This block joins the two thin side walls of a small wooden instrument body where they meet at the tail.

- Datum: the walls' inner face on the centreline.
- The walls' inner face is flat for 2 mm either side of the centreline, then curves toward the inside of the body at R143.
- Top and back lie 70 mm apart and are glued to the block's ends.
- Strips along the top and back seams end 20.5 mm either side of the centreline.
- The strings' pull passes through the top and the neck end, not through here. The block keeps the seam shut and takes knocks when the instrument is stood on its tail.
- Humidity 30 to 70%.
- 10,000 a year.

What matters here is glue area and a close fit to the curved walls. The block is mahogany, sawn to 40 x 12 x 70 mm. Its 40 mm width stays inside the seam strips and gives each wall a glue face of about 20 x 70 mm.

A flat back would touch the walls only at its outer edges: at 20 mm from the centreline they have already curved in by 18² / (2 x 143) = 1.1 mm. So the back is crowned on a router to the walls' own inner curve, and the glue line stays thin over the full width.

The grain runs along the 70 mm, parallel to the seam, so the height hardly changes with humidity and the block doesn't push top and back apart. The two inner corners are bevelled by 5 mm.

The model, in CadQuery:

```python
"""Tail block."""

from math import sqrt
import cadquery as cq

DEPTH = 74
PLY = 2
RIM_HEIGHT = DEPTH - 2 * PLY
RIM_RADIUS = 145  # first arc from the tail
RIM_EASE = 2  # straight run ahead of each arc
TAIL_BLOCK_W = 40
TAIL_BLOCK_T = 12
BLOCK_BEVEL = 5

# The back follows the inside of the rim
inner_radius = RIM_RADIUS - PLY
back_x = inner_radius - sqrt(inner_radius**2 - (TAIL_BLOCK_W / 2 - RIM_EASE) ** 2)

# An end block from above: its back on x = 0, its bevelled face toward +x.
result = (
    cq.Workplane("XY")
    .lineTo(0, RIM_EASE)
    .tangentArcPoint((back_x, TAIL_BLOCK_W / 2), relative=False)
    .lineTo(TAIL_BLOCK_T - BLOCK_BEVEL, TAIL_BLOCK_W / 2)
    .lineTo(TAIL_BLOCK_T, TAIL_BLOCK_W / 2 - BLOCK_BEVEL)
    .lineTo(TAIL_BLOCK_T, 0)
    .close()
    .extrude(RIM_HEIGHT)
    .mirror("XZ", union=True)
)
```
